Each drawer of a small table slides on two fixed strips, one at either side, and this is that strip. Four go in a table, so 600 a year.

It is fixed to an upright wooden board, 16 mm thick at the thinnest, which can take a shallow housing of any outline. The drawer's side runs 3 mm off the board. It has a groove 10 high and 5 deep along its full length. With the drawer shut, the side reaches from 148 ahead of the case's middle to 156 behind it, and the drawer front closes the groove's forward end.

Pulled out 200 mm with 2 kg inside, the drawer presses down with 23 N at the strip's front end and lifts with 9 N further back. It should slide easily by hand, and go back in when started slightly askew.

Sliding room comes first. The strip is 9.5 high in the 10 mm groove, and its face stops 0.7 short of the groove's floor. Adding the 3 mm gap and a 1.2 mm housing gives 8.5 thick.

It is 294 long and ends 1 mm behind the drawer front. At 200 mm out, 103 mm of the side is still on it, so the drawer tilts by only about 0.5 in 100.

The housing takes the weight, and two 2.5 x 20 screws hold the strip in. Their heads sink 0.3 below the running face, and their tips end 13 mm below the board's face, so they stay inside 16 mm. At both ends the face tapers back 2.5 over the last 10 mm, which steers in a drawer that starts askew.

Oak is hard enough to slide on for years. The strip is routed all round, which gives the round ends, then waxed.

The model, in CadQuery:

```python
"""Runner."""

import cadquery as cq

WIDTH = 770
POST = 47
PANEL_T = 24
BEARER_T, BEARER_L, BEARER_X = 16, 320, 54  # one beside each drawer
RUNNER_H = 9.5
RUNNER_SEAT, RUNNER_PLAY, RUNNER_SCREW = 1.2, 0.7, 110
RUNNER_SHORT, NOSE_L, NOSE_DROP = 1, 10, 2.5  # the noses stay clear of the drawer's front, and taper to steer it in
FRONT_LIP = 12
BOX_W = 246
SIDE_GROOVE = 5
SMALL_SCREW = (2.5, 20, 2.8, 1.8)
SCREW_SINK = 0.3
SPAN = WIDTH - 2 * POST
INSIDE = SPAN - 2 * PANEL_T
OPENING = (INSIDE - BEARER_T) / 2 - BEARER_X
BOX_FROM = FRONT_LIP - BEARER_L / 2
RUNNER_L = -2 * (BOX_FROM + RUNNER_SHORT)
RUNNER_T = RUNNER_SEAT + (OPENING - BOX_W) / 2 + SIDE_GROOVE - RUNNER_PLAY


def countersink_d(screw):
    return 2 * (screw[0] + SCREW_SINK)


nose = (
    cq.Workplane("XZ")
    .polyline([(RUNNER_L / 2 - NOSE_L, RUNNER_T), (RUNNER_L / 2, RUNNER_T - NOSE_DROP), (RUNNER_L / 2, RUNNER_T)])
    .close()
    .extrude(RUNNER_H, both=True)
)

runner = (
    cq.Workplane("XY")
    .slot2D(RUNNER_L, RUNNER_H)
    .extrude(RUNNER_T)
    .cut(nose)
    .cut(nose.mirror("YZ"))
    .faces(">Z")
    .workplane(origin=(0, 0, 0))
    .pushPoints([(x, 0) for x in (-RUNNER_SCREW, RUNNER_SCREW)])
    .cskHole(SMALL_SCREW[2], countersink_d(SMALL_SCREW), 90)
)

result = runner
```
